Ten of these lift a 50 kg bag by its woven top cloth, five on each of two jaws. Every jaw is a 20 mm square bar that turns about its own axis through 82°; a 10 mm strip tapped M10 lies on its inner face, and there is an 11 mm hole through the bar behind each thread, with an M10 nut outside. Open, the part must go down through the cloth as the jaw descends. Turning inward, it must slide under the cloth and hold it, then let go by itself when turned back. The two bar axes are 200 mm apart, and opposite parts must not touch. Each carries about 70 N; 1,500 are needed a year.

The shape follows from the two positions. Closed, the rod leaves the bar level, drops at 45° and then rises at 25°, so the cloth rests in a bend and can't slide off the tip. Turned down by 82°, every stretch falls toward the point, which now aims 57° down: it pierces going in and sheds the cloth coming out.

The tip reaches 76 mm from the bar's axis, leaving 47 mm between opposite points. The cloth hangs 26 mm from the strip, so 70 N gives 1.8 N m, or 34 MPa in the thread's root. Even if three tines took the whole bag, they would see about 115 MPa.

The 10 mm rod of 42CrMo4 is threaded and bent soft, at 12 mm centreline radius, then quenched and tempered so that the point stays sharp. Three ground facets at 15° make the needle. The 42 mm thread passes strip, bar and nut, so a blunt tine is changed singly.

The part in CadQuery (millimetres):

```python
"""Tine."""

import math
import cadquery as cq

TINE_D = 10
TINE_TAIL = 22
TINE_SHANK = 44
TINE_R, TINE_SLOPE, TINE_DROP, TINE_RISE, TINE_TIP = 12, 45, 10, 25, 28
TINE_FACETS, TINE_BEVEL, TINE_LAND = (-60, 60, 180), 15, 0.2  # a needle point of three facets
TINE_TURNS = TINE_SLOPE, TINE_SLOPE + TINE_RISE
KNEE_CHORD, HEEL_CHORD = (2 * TINE_R * math.sin(math.radians(turn / 2)) for turn in TINE_TURNS)
KNEE_DIR = math.radians(-TINE_SLOPE / 2)
HEEL_DIR = math.radians((TINE_RISE - TINE_SLOPE) / 2)
TINE_FACET_L = TINE_D / 2 / math.sin(math.radians(TINE_BEVEL))

path = (
    cq.Workplane("XZ")
    .moveTo(-TINE_TAIL, 0)
    .hLine(TINE_SHANK)
    .tangentArcPoint((KNEE_CHORD * math.cos(KNEE_DIR), KNEE_CHORD * math.sin(KNEE_DIR)))
    .polarLine(TINE_DROP, -TINE_SLOPE)
    .tangentArcPoint((HEEL_CHORD * math.cos(HEEL_DIR), HEEL_CHORD * math.sin(HEEL_DIR)))
    .polarLine(TINE_TIP, TINE_RISE)
    .wire()
)
TINE_END = path.val().endPoint()

tine = cq.Workplane("YZ", origin=(-TINE_TAIL, 0, 0)).circle(TINE_D / 2).sweep(path)

facet = (
    cq.Workplane("XY")
    .box(2 * TINE_FACET_L, 2 * TINE_D, TINE_D, centered=(True, True, False))
    .rotate((0, 0, 0), (0, 1, 0), TINE_BEVEL)
    .translate((0, 0, TINE_LAND))
)
for roll in TINE_FACETS:
    tine = tine.cut(
        facet.rotate((0, 0, 0), (1, 0, 0), roll)
        .rotate((0, 0, 0), (0, 1, 0), -TINE_RISE)
        .translate(TINE_END)
    )

result = tine
```
